Each suction cup of a robot gripper needs a fitting that holds it, lets it be changed by hand, and limits the leak to 6 l/min of free air at -0.6 bar when the cup is uncovered. The cup's rubber neck is 11 mm outside, with a bore of 5.2 mm over 4 mm that opens below into a room of 7 mm diameter and 5.4 mm depth; from above comes a G1/8 stud that enters 6.5 mm through a 14 mm sealing ring, tightened to 3 N m on the bench. The neck's top must sit at least 9 mm below that ring, the next fitting is 17.2 mm away, the air carries paper dust, and blow-off reaches 2 bar. The yearly need is 4,200.

A plain hole can do the limiting: 0.8 mm passes 0.50 mm² x 199 m/s x 0.8, about 5 l/min, with nothing to move or jam. I put this jet, about 1.1 mm long, in the flat tip of the spigot and bore 3 mm behind it. Dust then finds no funnel to wedge in, blow-off pushes it away, and a wire reaches the jet through the fitted cup.

The spigot is 5.8 mm, so the 5.2 mm neck is stretched by 0.6 mm and seals by its own tension. A 6.8 mm head below it snaps into the cup's room, and its cone, from 5 mm, leads the rubber on by hand.

The hexagon is 12 mm high. That holds a G1/8 thread 8 mm deep, drilled to 9.5 mm so the stud never bottoms, and keeps the neck far enough down. At 13.9 mm across flats it takes a 14 mm spanner and leaves 2 mm of wall outside the thread.

Everything is round or hexagonal, so it is turned from drawn 6061-T6 hexagon bar: the socket first, then the spigot.

CAD program (build123d, mm):

```python
"""Cup nipple. G1/8 female above; below, a headed spigot for the cup, with the restrictor's jet in its tip. Origin under the hexagon."""

import math
from build123d import *

G18 = 9.728
G18_DRILL = 8.8
G18_MOUTH = 10
POINT = 140  # drill point angle
HEX_AF = 13.9  # drawn bar of 14 h11, for a 14 mm spanner to ISO 691
HEX_FACE_D, HEX_BEVEL_D, HEX_BEVEL = 14, 16.2, 0.6  # the corners are bevelled from the face outward
NIPPLE_H = 12
NIPPLE_TAP_H, NIPPLE_DRILL_H, NIPPLE_BORE = 8, 9.5, 3
SPIGOT_D, SPIGOT_L = 5.8, 4
BARB_D, BARB_LAND, BARB_CONE, BARB_TIP_D = 6.8, 0.6, 1.2, 5
JET_BORE, JET_L = 0.8, 1


def point_length(d):
    """Length of a drill's point."""
    return d / 2 / math.tan(math.radians(POINT / 2))


def revolved(outline):
    """A solid of revolution about z from (radius, z) corners."""
    with BuildPart() as solid:
        with BuildSketch(Plane.XZ) as section:
            with BuildLine():
                Polyline(*outline, close=True)
            make_face()
        revolve(section.sketch, Axis.Z)
    return solid.part


def blind_hole(mouth, d, depth, drill, drill_depth, angle=90):
    """A tapped or reamed hole from z = 0 down: lead-in, finished length, and the drilled end with its point."""
    lead_in = (mouth - d) / 2 / math.tan(math.radians(angle / 2))
    return revolved([(0, 0), (mouth / 2, 0), (d / 2, -lead_in), (d / 2, -depth), (drill / 2, -depth),
                     (drill / 2, -drill_depth), (0, -drill_depth - point_length(drill))])


def hexagon_outline(height):
    """The fitting's hexagon from z = 0 up: its corners are bevelled at both ends."""
    return [(HEX_FACE_D / 2, 0), (HEX_BEVEL_D / 2, HEX_BEVEL), (HEX_BEVEL_D / 2, height - HEX_BEVEL), (HEX_FACE_D / 2, height)]


tip = -SPIGOT_L - BARB_LAND - BARB_CONE
turned = revolved([(0, tip), (BARB_TIP_D / 2, tip), (BARB_D / 2, tip + BARB_CONE), (BARB_D / 2, -SPIGOT_L), (SPIGOT_D / 2, -SPIGOT_L),
                   (SPIGOT_D / 2, 0), *hexagon_outline(NIPPLE_H), (0, NIPPLE_H)])
socket = blind_hole(G18_MOUTH, G18, NIPPLE_TAP_H, G18_DRILL, NIPPLE_DRILL_H)
bore = revolved([(0, tip + JET_L), (NIPPLE_BORE / 2, tip + JET_L + point_length(NIPPLE_BORE)), (NIPPLE_BORE / 2, NIPPLE_H), (0, NIPPLE_H)])
with BuildPart() as nipple:
    with BuildSketch(Plane.XY.offset(tip)):
        RegularPolygon(HEX_AF / 2, 6, major_radius=False)
    extrude(amount=NIPPLE_H - tip)
    add(turned, mode=Mode.INTERSECT)
    # Air passage and jet
    add(bore, mode=Mode.SUBTRACT)
    with Locations((0, 0, NIPPLE_H)):
        add(socket, mode=Mode.SUBTRACT)
        Hole(JET_BORE / 2, NIPPLE_H - tip)

result = nipple.part
```
